A battery's positive current, up to 100 A, has to get from the main fuse down to a copper tongue behind the power sockets, and 10 A of it to a circuit board. Take the tongue's top face and its M6 thread as datum, with x to the right, y to the rear and z up. The fuse end rests over an M8 post at x 16.75, y 38.5, whose top is at z 78.5; the fuse's strip must lie 2 mm above that, level with its other end. The board's terminal has a face at y 39.9, looking forward, with an M6 thread at x 56, z 95.5. An earthed steel shelf ends at y 24.5, z 46.5 to 48.5, and needs 3 mm of air. The sockets get pushed with 100 N. We build 4,000 a year.

The fuse sets the thickness: 2 mm of copper under its strip keeps it level. A width of 25 then gives 50 mm², or 2 A/mm² between the joints.

From the tongue the bar steps right, runs back, rises at y 18.5 and turns back again over the post. This Z stays 5 mm clear of the shelf, leaves room for the bolt on the tongue, and bends a little when the sockets are pushed.

The branch to the board carries a tenth of the current, so its arm is only 10 mm wide. It ends in a 25 mm lug folded up against the terminal. The lug's hole is 8 mm for an M6, to take errors of height and side; the others are 6.6 and 9.

All of it is one laser-cut blank, folded and tinned, which needs no die at this volume. Epoxy insulates it between the three laps.

The model, in FreeCAD:

```python
"""Positive bar. From a bridge's tongue at the origin it rises to the fuse's post; an arm goes on to the BMS."""

import FreeCAD as App
import Part
from FreeCAD import Vector

TRAY_T = 1.5
CLEARANCE = {4: 4.5, 5: 5.5, 6: 6.6, 8: 9}
SOCKET_Z = 37
PLUS_X = -136
TAIL_T = 7
BOARD_T = 1.6
CELL_T = 50
CELL_H = 115.5
POLE_H = 3
ROW_CELLS = 8
FLOOR_LINER_T = 1
PAD_GAP = 1.5
CELL_PITCH = CELL_T + PAD_GAP
CELL_XS = [CELL_PITCH * (k - (ROW_CELLS - 1) / 2) for k in range(ROW_CELLS)]
CELL_Z = TRAY_T + FLOOR_LINER_T
SHOULDER_Z = CELL_Z + CELL_H
POLE_Z = SHOULDER_Z + POLE_H
BULKHEAD_Y = 108
BAR_Y = 83  # the line of the posts
FUSE_SPAN = 61
POST_XS = (CELL_XS[0], CELL_XS[0] + FUSE_SPAN, CELL_XS[-1])
BAR_W, BAR_T, BAR_R, BAR_CORNER_R = 25, 2, 2, 2
RISER_Y, TONGUE_Y = 63, 44.5  # the positive bar drops here; the bars meet the bridges there
ARM_Y, ARM_W = 78, 10  # rear edge of the runs that lead from the posts to the BMS; width of the plus one, which carries 10 A
LUG_HOLE = 8  # over a board terminal's M6 bolt, for errors of height and side
BRIDGE_Z = SOCKET_Z + TAIL_T / 2
BMS_STANDOFF_L = 10
BMS_Y = BULKHEAD_Y - BMS_STANDOFF_L - BOARD_T  # the face that carries the parts
TERMINAL_SPOTS = ((20, 106), (127, 138), (-80, 138))  # x and z: to the black sockets, to the stack's minus, to plus behind the fuse
TERMINAL_H = 12
TERMINAL_Y = BMS_Y - TERMINAL_H


def fillet_at(shape, radius, centres):
    """The shape with fillets on the edges that have these centres."""
    edges = [e for e in shape.Edges if any(e.CenterOfMass.isEqual(c, 1e-4) for c in centres)]
    return shape.makeFillet(radius, edges)


def rounded_plate(corner, length, width):
    """A flat piece of bar with rounded corners, from its low corner."""
    plate = Part.makeBox(length, width, BAR_T, corner)
    uprights = [e for e in plate.Edges if abs(e.Length - BAR_T) < 1e-6]
    return plate.makeFillet(BAR_CORNER_R, uprights)


def bent_sheet(x, points, thickness, radius):
    """A sheet, centred on x, whose middle line runs through the points (y and z); its far end has rounded corners."""
    across = Vector(BAR_W, 0, 0)
    line = [Vector(x - BAR_W / 2, y, z) for y, z in points]
    ways = [(b - a).normalize() for a, b in zip(line, line[1:])]
    left, right = [], []
    for point, before, after in zip(line, ways[:1] + ways, ways + ways[-1:]):
        mitre = Vector(thickness / 2, 0, 0).cross(before + after) / (1 + before.dot(after))
        left.append((point + mitre, before.cross(after).x))
        right.append((point - mitre, after.cross(before).x))
    corners = [corner for corner, _ in left + right[::-1]]
    sheet = Part.Face(Part.makePolygon(corners + corners[:1])).extrude(across)
    for corner, inward in left[1:-1] + right[1:-1]:
        sheet = fillet_at(sheet, radius if inward > 0 else radius + thickness, [corner + across / 2])
    return fillet_at(sheet, BAR_CORNER_R, [line[-1], line[-1] + across])


def terminal_lug(origin, start, level, spot):
    """A bar's end, which runs back from y = start at this level and folds up onto the board terminal at the spot; about the bar's origin."""
    (x, z), middle, face = spot, level + BAR_T / 2, TERMINAL_Y - BAR_T / 2
    line = [(start, middle), (face, middle), (face, z + BAR_W / 2)]
    lug = bent_sheet(x, line, BAR_T, BAR_R)
    hole = Part.makeCylinder(LUG_HOLE / 2, 2 * BAR_T, Vector(x, face - BAR_T, z), Vector(0, 1, 0))
    return lug.cut(hole).translated(origin * -1)


origin, terminal = Vector(PLUS_X, TONGUE_Y, BRIDGE_Z + BAR_T), TERMINAL_SPOTS[2]
run, head, rise = Vector(POST_XS[1], BAR_Y, POLE_Z) - origin
riser, half = RISER_Y - TONGUE_Y, BAR_T / 2

tongue = rounded_plate(Vector(-BAR_W / 2, -BAR_W / 2, 0), run + BAR_W, BAR_W)
line = [(0, half), (riser, half), (riser, rise + half), (head + BAR_W / 2, rise + half)]
post_end = bent_sheet(run, line, BAR_T, BAR_R)
arm = rounded_plate(
    Vector(run, ARM_Y - TONGUE_Y - ARM_W, rise), terminal[0] - POST_XS[1] + BAR_W / 2, ARM_W
)
lug = terminal_lug(origin, ARM_Y - ARM_W / 2, POLE_Z, terminal)
bar = tongue.fuse(post_end).fuse(arm).fuse(lug)

bar = bar.cut(Part.makeCylinder(CLEARANCE[6] / 2, 3 * BAR_T, Vector(0, 0, -BAR_T)))
bar = bar.cut(Part.makeCylinder(CLEARANCE[8] / 2, 3 * BAR_T, Vector(run, head, rise - BAR_T)))

result = bar.removeSplitter()
Part.show(result)
```
